Design the lowest fixed piece of a laser welding head: it carries the nozzle, lets in the shielding gas, and forms the floor on which the glass drawer slides.

Datum: the beam, z up from the part's underside, x to the front. Above sits a housing, 48 × 50 mm and 34 mm high. Both are held to the head's body over it, which has M4 threads at x ±10, y ±21. The nozzle's stem screws in from below with M26 × 1.5, 8.5 mm long, under a 32 mm flange that must seat flat. Gas comes by an M5 elbow from the right, and has to enter above the stem.

An air knife may be added later, on two M3 screws 24 mm apart at the front. It must clear the drawer's screw heads, which reach x 32. Heat and spatter come from below. 200 a year.

The stem's thread is 8.5 mm long and the gas has to come in over it, so the collar must be thicker than the thread. I take 14 mm and put the gas port's centre at z 10, where the M5 hole opens mostly above the stem's end.

It is milled from 6061-T6, which carries the heat away and takes an anodised surface. The M26 × 1.5 thread runs right through and is also the passage for beam and gas.

The four M4 screws enter from below, through 4.5 mm holes with counterbores 4.5 mm deep. Their heads disappear, and lie outside the stem's flange. The flat top closes the drawer's slot.

The front face stands at x 33, 1 mm ahead of the drawer's screw heads, so an air knife can lie flat on it. Its two M3 threads are 8 mm deep.

CAD program (FreeCAD, mm):

```python
"""Nozzle collar."""

import FreeCAD as App
import Part
from FreeCAD import Vector

PITCH = {3: 0.5, 4: 0.7, 5: 0.8, 6: 1, 8: 1.25, 10: 1.5, 12: 1.75, 16: 2}
CORE_HOLE = {3: 2.5, 4: 3.3, 5: 4.2, 6: 5, 8: 6.8, 10: 8.5, 12: 10.2, 16: 14}
CLEAR = {3: 3.4, 4: 4.5, 5: 5.5, 6: 6.6, 8: 9, 10: 11}
SINK = {3: 6.5, 4: 8, 5: 10, 6: 11, 8: 15, 10: 18}  # counterbores for ISO 4762


def grid(xs, ys):
    return [(x, y) for x in xs for y in ys]


def tapped(at, way, m, depth, pitch=0):
    """A tapped hole from the point at, going into the part along way."""
    core = m - pitch if pitch else CORE_HOLE[m]
    small = core / 2
    deep = depth + 2 * (pitch or PITCH[m])
    thread = Part.makeCylinder(m / 2, depth, at, way)
    drill = Part.makeCylinder(small, deep, at, way)
    point = Part.makeCone(small, 0, 0.6 * small, at + way * deep, way)
    return thread.fuse(drill).fuse(point)


class HEAD:
    deep = 24
    stack = grid((-10, 10), (-21, 21))


class COLLAR:
    t = 14
    half = 27
    front = 33
    thread = 26
    sink = 4.5
    gas_z = 10
    screws = grid((-12, 12), (0,))  # the two screws in its front take an air knife


X, Y, Z = Vector(1, 0, 0), Vector(0, 1, 0), Vector(0, 0, 1)

part = Part.makeBox(HEAD.deep + COLLAR.front, 2 * COLLAR.half, COLLAR.t, Vector(-HEAD.deep, -COLLAR.half, 0))
part = part.makeFillet(3, [e for e in part.Edges if e.BoundBox.ZLength > COLLAR.t / 2])

# nozzle thread
cuts = [tapped(Vector(0, 0, 0), Z, COLLAR.thread, COLLAR.t + 3, 1.5)]

# counterbores and stack holes
for x, y in HEAD.stack:
    cuts.append(Part.makeCylinder(SINK[4] / 2, COLLAR.sink, Vector(x, y, 0), Z))
    cuts.append(Part.makeCylinder(CLEAR[4] / 2, COLLAR.t + 1, Vector(x, y, 0), Z))

# gas port
cuts.append(tapped(Vector(0, -COLLAR.half, COLLAR.gas_z), Y, 5, COLLAR.half - COLLAR.thread / 2 + 3))

# front threads
for y, z in COLLAR.screws:
    cuts.append(tapped(Vector(COLLAR.front, y, COLLAR.t / 2 + z), -X, 3, 8))

for tool in cuts:
    part = part.cut(tool)

result = part.removeSplitter()
Part.show(result)
```
